An intake filter on a compressor holds a ring-shaped paper element, 116 mm outside and 76 mm inside, with soft foam ends, each 1.8 mm thick once squeezed. It sits against the flat floor of a round steel can that lies on its side, 50 mm from the lid, which presses it home. Something has to keep the element centred on the can's axis while the machine shakes, and while a mechanic changes it blind. Air flows inwards through the element to a stem in the middle, 32 mm wide at its foot, which must stay free. The part is joined to the floor for good and sees only dust and a few newtons. Two filters a machine make 800 a year.

A plain ring inside the element does this without touching the dusty side. I make it 78 mm outside, 2 mm more than the element's bore, so that the foam end stretches over it and grips.

Height is a trade: a tall ring guides better, but covers paper. At 15 mm it leaves 33 of the 46 mm of paper open to the air. Inside, 75 mm clears the stem by more than 21 mm all round.

Tube of 78 mm is not a stock size, so the ring is turned from S235 tube of 80 mm with 2.5 mm wall, and parted off. That leaves a 1.5 mm wall, which is thick enough to weld to the can's thin floor. The weld goes inside the ring, since a bead outside would hold the foam off the floor and let dust past. Before that the ring is tumbled, so that no burr cuts the foam. It is coated together with the can. No other machining is needed, and no tool has to be paid for.

CAD program (CadQuery, mm):

```python
"""Filter collar."""

import cadquery as cq

COLLAR_TUBE = (78, 1.5, 15)  # outside, wall and length of the collar that centres the element, whose foam end grips it

d, wall, length = COLLAR_TUBE

result = cq.Workplane("XY").circle(d / 2).circle(d / 2 - wall).extrude(length)
```
